- Closes the top and both sides of a living-room video recorder, and is most of what people see of it.
- Datum: the rear edge of the front panel, the centre-line and the table.
- It fits over a plastic tray that is 429 mm wide at 8.6 mm above the table and 427 mm at its top, 106.4 mm up. The tray's rear face is 292.4 mm back at the foot.
- The tray takes 4 mm screws in each side, 56 and 193 mm back and 21.5 mm up.
- A flange of the front panel, 428 mm wide, reaches 3 mm back under it.
- Moving parts and their rails inside come up to 104.6 mm above the table.
- Outside limits 440 mm wide and 110 mm high; at most 1 kg.
- Handling loads only. 100,000 a year.

A thin metal skin leaves the most room over the moving parts. I use 0.6 mm cold-rolled steel, blanked, pierced, folded and then painted. Its main sheet weighs (430 + 2 × 99) × 290 × 0.6 mm³ × 7.85 g/cm³, about 0.86 kg; 0.8 mm would exceed the 1 kg limit.

Two folds with a 1 mm inner radius make a U that is 430 mm wide outside. Inside it is 428.8 mm, so the sides spring lightly onto the foot of the tray. The front edge stops 0.4 mm behind the panel and overlaps its flange, so no gap shows inside.

At the rear a 9 mm lip turns down over the tray's edge. It stops 3 mm short of each side, which leaves the corners open for folding.

The screw holes are 4.5 mm, for 4 mm screws. The top is plain and flat, and will not carry heavy things.

The model, in CadQuery:

```python
"""Cover. Y = 0 is 42 mm in front of the front panel's rear edge; X = 0 is the centre-line and Z = 0 the table."""

import cadquery as cq

half_width, height, depth = 215, 107, 335
case_z = 8
cover_seam = 42
skin = 0.6
cover_screw_y, cover_screw_z = (98, 235), 21.5
bend = 1  # inner radius of the folds

# Top and sides, folded from one sheet
front = cover_seam + 0.4
length = depth - 2.6 - front
inside = (
    cq.Workplane("XY", origin=(0, front, case_z))
    .box(2 * (half_width - skin), length, height - skin - case_z, centered=(True, False, False))
    .edges("|Y and >Z")
    .fillet(bend)
)
cover = (
    cq.Workplane("XY", origin=(0, front, case_z))
    .box(2 * half_width, length, height - case_z, centered=(True, False, False))
    .edges("|Y and >Z")
    .fillet(bend + skin)
    .cut(inside)
)

# Lip folded down at the back
lip_width = 2 * (half_width - 3)
lip_inside = (
    cq.Workplane("XY", origin=(0, depth - 3, height - 9))
    .box(lip_width, 3 - skin, 9 - skin, centered=(True, False, False))
    .edges("|X and >Y and >Z")
    .fillet(bend)
)
lip = (
    cq.Workplane("XY", origin=(0, depth - 3, height - 9))
    .box(lip_width, 3, 9, centered=(True, False, False))
    .edges("|X and >Y and >Z")
    .fillet(bend + skin)
    .cut(lip_inside)
)

# Screw holes through both sides
screw_holes = (
    cq.Workplane("YZ", origin=(-half_width, 0, 0))
    .pushPoints([(y, cover_screw_z) for y in cover_screw_y])
    .circle(4.5 / 2)
    .extrude(2 * half_width)
)

result = cover.union(lip).cut(screw_holes)
```
